This is the visible cover of a cassette compartment on a stereo's front. It is fixed to a swinging cassette holder.

Datum: x to the right from the unit's centreline, h up from the table, z forward.
- The panel's opening runs from x = 0, where a second door meets this one, to x = 122 mm, and from h 101.5 to 187.3 mm.
- The face continues the panel's: z 47 at h 104, 55.5 at h 113, 58 at mid-height, 55.5 at h 176, 47 at h 187, bowed sideways on a 2400 mm radius. A finger scoop up to 4.4 mm deep, with its floor at z 51, runs along the foot up to h 123 and out to about x = 100.
- Holder: 2.2 mm screws from behind at x 21 and 101, h 164, seats at z 44.5. A 0.25 mm leaf spring lies on each seat and is clamped by the door. The holder's ribs reach z 50. It can shift 0.4 mm to either side on its hinge.
- The hinge axis is at h 86, z 36; the door opens 26° and is pushed at its top edge.
- Make 100,000 a year.

The door has to look like a piece cut from the panel, so it repeats the panel's curved face and scoop as a shell, injection moulded in HIPS. The wall is 2.8 mm from front to back, which leaves about 1.9 mm square to the steepest slope, at the scoop's upper edge.

It spans x 0.6 to 121.4 mm, which leaves 0.6 mm to the panel. The other door's designer is asked for the same width, from x -121.4 to -0.6 mm, which leaves 1.2 mm between the two. The holder's side play of 0.4 mm sets these gaps: with 0.3 mm to the panel the door would rub on it, and with 0.6 mm between them the two doors could meet, as together they can shift 0.8 mm. Now at least 0.2 mm stays clear at the panel and 0.4 mm between the doors. The top gap is 0.6 mm. The foot stops at h 105, 3.5 mm above the sill. The hinge lies below and behind, so the foot moves down as well as forward when the door opens; with a gap as narrow as the others it would strike the sill before it had passed in front.

Two bosses, 5 mm across at their ends, reach back to the leaf springs on the holder's seats, with 1.7 mm pilot holes for the screws. No fastener shows outside. The gate is on the foot's edge, where a stub up to 0.5 mm proud still clears the sill; between the doors, a stub on each could meet.

CAD program (CadQuery, mm):

```python
"""Right door."""

import cadquery as cq

WALL = 2.8
SMALL_PILOT = 1.7
SMALL_BOSS = 5
FACE, BOW = 58, 2400
TIERS = 104, 187
GROOVE, BULGE, LOWER_BEVEL, UPPER_BEVEL = 11, 2.5, 9, 11
SCOOP_DEPTH, SCOOP_COVE = 7, 12
SCOOP = (TIERS[0], 123, 98)  # foot, top, half width
GAP = 0.3
SIDE_GAP = 0.6  # the holder can shift 0.4 to either side
DOOR_W = 122
DOOR_FOOT = 105
DECK_X = DOOR_W / 2
LEAF_Z = 44.5
LEAF_T = 0.25
DOOR_SEAT = LEAF_Z + LEAF_T
DOOR_SCREWS = [(-40, 164), (40, 164)]


def bowed(profile, radius):
    """Sweeps a (height, forward) profile across the front on a bow."""
    reach = 11400 / radius
    body = profile.revolve(2 * reach, (0, -radius), (1, -radius))
    return body.rotate((0, 0, -radius), (0, 1, -radius), -reach)


def tier(sunk=0):
    """All that lies behind the tier's face, moved back by sunk."""
    low, high = TIERS
    root, edge = FACE - GROOVE, FACE - BULGE
    profile = (
        cq.Workplane("YZ")
        .moveTo(low, root)
        .lineTo(low + LOWER_BEVEL, edge)
        .bezier(
            [((low + high) / 2, FACE + BULGE), (high - UPPER_BEVEL, edge)],
            includeCurrent=True,
        )
        .lineTo(high, root)
        .lineTo(high, -20)
        .lineTo(low, -20)
        .close()
    )
    return bowed(profile, BOW).translate((0, 0, -sunk))


def scoop(foot, top, half, wider):
    floor, out = FACE - SCOOP_DEPTH, FACE + 2
    cove = (
        cq.Workplane("YZ")
        .moveTo(top - SCOOP_COVE, floor)
        .bezier([(top - 3, floor), (top + 2, out)], includeCurrent=True)
        .lineTo(foot - 2, out)
        .lineTo(foot - 2, floor)
        .close()
    )
    foot_half, top_half = half + 7 + wider, half + 1 + wider
    sides = (
        cq.Workplane("XY", origin=(0, 0, out + 1))
        .polyline([
            (-foot_half, foot - 2),
            (foot_half, foot - 2),
            (top_half, top + 4),
            (-top_half, top + 4),
        ])
        .close()
        .extrude(35 - (out + 1), taper=10)
    )
    return bowed(cove, BOW).translate((0, 0, -wider)).intersect(sides)


def front_body(wall=0):
    """The front as a solid; with a wall, the room inside it."""
    return tier(wall).cut(scoop(*SCOOP, wall))


door = (
    cq.Workplane("XY", origin=(SIDE_GAP, DOOR_FOOT, 30))
    .box(
        DOOR_W - 2 * SIDE_GAP,
        TIERS[1] - GAP - DOOR_FOOT,
        FACE + 2 - 30,
        centered=False,
    )
    .intersect(front_body())
    .cut(front_body(WALL))
)

# Screw bosses that stand on the inside of the face
places = [(x + DECK_X, h) for x, h in DOOR_SCREWS]
pilots = (
    cq.Workplane("XY", origin=(0, 0, DOOR_SEAT))
    .pushPoints(places)
    .circle((SMALL_PILOT + 0.05) / 2)
    .extrude(25, taper=0.5)
)
pillars = (
    cq.Workplane("XY", origin=(0, 0, FACE + 12))
    .pushPoints(places)
    .circle((SMALL_BOSS + 1) / 2)
    .extrude(DOOR_SEAT - (FACE + 12), taper=1)
    .intersect(front_body(WALL / 2))
    .cut(pilots)
)

result = door.union(pillars)
```
